This wall closes a mower's control box toward the engine. Datum: top of the box floor, middle of the wall's engine-side face. The box top's underside is 214 up; its edge has a notch 344 wide and 130 deep with 22 mm corner radii, and the wall must follow that edge, since a generator rises through it. Side walls join at the corners, 14 ahead of the face.

On the box side go a motor controller (four M4 on 116 x 60, centred 84 right, 147 up) and a circuit board (four M3 on 120 x 80, centred 84 left, 144 up). Leads pass a 25 mm grommet on the centreline, 118 up. A fender skirt is screwed to each side with one M6, 72 ahead and 169 up.

Travel motors are fitted sideways from the well, through the space from 30 ahead of the face and up to 135 high. Keep that free. Rain and vibration. 600 a year.

One strip can close the whole notch, so I make the wall a U from 2 mm DC01: laser cut with every hole, its two corners rolled, then welded to floor, top and side walls and powder coated with them. The inside radius is 22, the same as the notch, so wall and top meet flush. The legs run the full 130.

They can't be full height. From 27 ahead of the face I cut them away below 138, which lets the motors pass underneath by 3 mm. What remains is a 76 deep skirt under the box top, enough for the fender screw at 169.

Nobody can hold nuts behind the wall, so the controller gets M4 clinch nuts, the board clinched M3 standoffs and the skirts M6 clinch nuts. The outermost board holes are 144 from the middle, still on the flat, which ends at 150.

CAD program (CadQuery, mm):

```python
"""Box wall. Its origin is on the floor, in the middle of the face toward the engine."""

import cadquery as cq

SIDES = (-1, 1)
CLINCH = {4: (5.4, 7.9, 2), 5: (6.4, 8.7, 2), 6: (8.7, 11, 4)}  # clinch nuts: shank, body, height
SHEET = 2
BOX_FRONT = -253
BOX_TOP = 470
BOX_LOW = 252
WELL_X, WELL_Y, WELL_R = -383, 172, 22  # the notch that the generator rises through
GROMMET_HOLE = 25
WELL_GROMMET = (0, 372)
CONTROLLER_AT = (-84, 401)
CONTROLLER_HOLES = (116, 60)
BOARD_AT = (84, 398)
BOARD_HOLES = (120, 80)
SKIRT_SCREW = (-311, 423)
SKIRT_LOW = 392


def grid(size, about=(0, 0)):
    return [(about[0] + a * size[0] / 2, about[1] + b * size[1] / 2) for a in SIDES for b in SIDES]


leg, high = BOX_FRONT - WELL_X, BOX_TOP - BOX_LOW - 2 * SHEET
origin = (0, 0, -BOX_LOW - SHEET)

inside = (
    cq.Workplane("XY")
    .box(leg, 2 * WELL_Y, high, centered=(False, True, False))
    .edges("|Z and <X")
    .fillet(WELL_R)
)
wall = (
    cq.Workplane("XY")
    .box(leg + SHEET, 2 * (WELL_Y + SHEET), high, centered=(False, True, False))
    .translate((-SHEET, 0, 0))
    .edges("|Z and <X")
    .fillet(WELL_R + SHEET)
    .cut(inside)
)

skirt = (
    cq.Workplane("XZ", origin=origin)
    .moveTo(WELL_R + 5, BOX_LOW)
    .rect(leg - WELL_R - 5, SKIRT_LOW - BOX_LOW, centered=False)
    .extrude(WELL_Y + SHEET, both=True)
    .edges("|Y and <X and >Z")
    .fillet(10)
)
skirt_screws = (
    cq.Workplane("XZ", origin=origin)
    .pushPoints([(SKIRT_SCREW[0] - WELL_X, SKIRT_SCREW[1])])
    .circle(CLINCH[6][0] / 2)
    .extrude(WELL_Y + SHEET, both=True)
)
face_holes = (
    cq.Workplane("YZ", origin=origin)
    .pushPoints([WELL_GROMMET])
    .circle(GROMMET_HOLE / 2)
    .pushPoints(grid(CONTROLLER_HOLES, CONTROLLER_AT))
    .circle(CLINCH[4][0] / 2)
    .pushPoints(grid(BOARD_HOLES, BOARD_AT))
    .circle(4.2 / 2)  # clinch standoffs M3
    .extrude(-SHEET)
)

result = wall.cut(skirt).cut(skirt_screws).cut(face_holes)
```
